- Carries the electronics in a humanoid robot's back, and ties the two side plates of its torso together.
- Seen from behind, with the datum midway between the lower mounting screws: x to the right, z up.
- Side plates: 8 mm thick, centred at x ±91, with M3 threads in their rear edges at z 0 and z 188.
- Units, by middle and M3 screw pitch (x, z): computer 28, 148 (94, 60); controller -58, 148 (42, 60); power board 24, 50 (110, 86); contactors -62, 60 and -62, 13 (34, 30 each). Less than 1 kg together.
- The battery's rear is 4 mm in front of the panel; nothing may touch it.
- Battery leads up to 6 mm thick come through at z 95, between x -43 and -69.
- A 2.4 mm lead runs forward past the left edge at x -98, z 112.
- 50 a year, in dry air.

Everything here is flat, so the panel is a plate of 5052, cut by laser and left bare. A new hole pattern costs nothing but a changed file, which suits 50 a year.

The thickness is 3 mm. That gives M3 six turns of thread, so the units screw straight into the panel without nuts, which nobody could reach in the 4 mm before the battery. A 6 mm screw through a 3 mm foot ends flush with the front. The power board, 1.6 mm thick, stands on 5 mm spacers instead; its 10 mm screws pass the front by 0.4 mm, which leaves 3.6 mm to the battery. The threads are tapped in a jig after cutting.

The outline is 194 mm wide at four ears, where M3 screws hold it to the side plates, and 186 mm between them. At full width the edge would touch the lead that passes at x -98; the waist leaves it nearly 4 mm. I keep both sides alike.

One window of 38 × 18 mm with 6 mm corners lets the battery leads through, with room beside them. The laser leaves its edges sharp and bare, and the nearest lead lies only 3 mm from one. These leads are live even with the contactors open: one that chafes through makes the panel live, and two short the battery. So the window's edges are rounded by 0.5 mm on both faces after cutting, and each lead gets a snug silicone sleeve with a 1 mm wall where it passes, which still leaves 2 mm.

The model, in build123d:

```python
"""Back panel. Lies flat here, rear face up: x is to the right as seen from behind, and y is up, with the lower mounting screws at y 266.
The units' middles are listed with x to the left."""

from build123d import *

Z = Vector(0, 0, 1)
ON_BASE = (Align.CENTER, Align.CENTER, Align.MIN)
CLEAR = {2: 2.4, 2.5: 2.9, 3: 3.4, 4: 4.5, 5: 5.5}
COUNTERBORE = {2: 4.4, 2.5: 5.1, 3: 6.1, 4: 7.6, 5: 9.2}
BOARD = 1.6
SIDE_X = 87
SIDE = 8
PANEL, PANEL_BOLTS = 3, [(SIDE_X + SIDE / 2, z) for z in (266, 454)]


def both(points):
    """The points and their mirror images across x = 0."""
    return [(side * p[0], *p[1:]) for p in points for side in (1, -1)]


def symmetric(half):
    """A whole outline from its half at +x."""
    return [*half, *[(-p[0], *p[1:]) for p in reversed(half) if p[0]]]


def facing(point, way, across=None):
    """A place at the point, with its z along the way."""
    return Plane(origin=point, x_dir=across, z_dir=way).location


def outline(plane, corners):
    """A polygon; a third number rounds that corner."""
    with BuildSketch(plane) as sketch:
        with BuildLine():
            Polyline(*[c[:2] for c in corners], close=True)
        make_face()
        for u, v, radius in (c for c in corners if len(c) > 2):
            fillet(sketch.vertices().sort_by_distance((u, v, 0))[0], radius)
    face = sketch.sketch.face()
    return face if face.normal_at().dot(plane.z_dir) > 0 else -face


def window(plane, u0, u1, v0, v1, radius):
    return outline(plane, [(u0, v0, radius), (u1, v0, radius), (u1, v1, radius), (u0, v1, radius)])


def posts(points, way, d, height, mode=Mode.ADD):
    with Locations(*[facing(p, way) for p in points]):
        Cylinder(d / 2, height, align=ON_BASE, mode=mode)


def holes(points, way, d, depth):
    posts(points, way, d, depth, Mode.SUBTRACT)


def screw_holes(seats, way, size, grip, sunk=0):
    """Clearance holes from where the heads bear, with counterbores above them."""
    holes(seats, way, CLEAR[size], grip)
    if sunk:
        holes(seats, -way, COUNTERBORE[size], sunk)


COMPUTER = ((-28, 414), (104, 84, 30), (94, 60))
CONTROLLER = ((58, 414), (52, 84, 16), (42, 60))
POWER_BOARD = ((-24, 316), (120, 96, BOARD), (110, 86))
CONTACTORS = [((62, z), (44, 46, 32), (34, 30)) for z in (326, 279)]  # in series
PACK_LEADS_Z = 361


def panel_bolts(unit):
    return [(unit[2][0] * u / 2, unit[2][1] * v / 2, 0) for u in (1, -1) for v in (1, -1)]


ear, waist = SIDE_X + SIDE + 2, SIDE_X + SIDE - 2
with BuildPart() as panel:
    extrude(outline(Plane.XY, symmetric([(ear, 256, 5), (ear, 278, 3), (waist, 284, 3), (waist, 436, 3), (ear, 442, 3), (ear, 464, 5)])), PANEL)
    screw_holes(both([(*p, 0) for p in PANEL_BOLTS]), Z, 3, PANEL)
    for unit in (COMPUTER, CONTROLLER, POWER_BOARD, *CONTACTORS):
        holes([(u - unit[0][0], v + unit[0][1], 0) for u, v, _ in panel_bolts(unit)], Z, 3, PANEL)
    extrude(window(Plane.XY, -78, -40, PACK_LEADS_Z - 9, PACK_LEADS_Z + 9, 6), PANEL, mode=Mode.SUBTRACT)  # the pack's leads
    rims = [max(face.inner_wires(), key=lambda wire: wire.length) for face in panel.faces().filter_by(Axis.Z)]
    fillet([edge for rim in rims for edge in rim.edges()], 0.5)  # the window's edges, on both faces: the leads are always live and must not chafe

result = panel.part
```
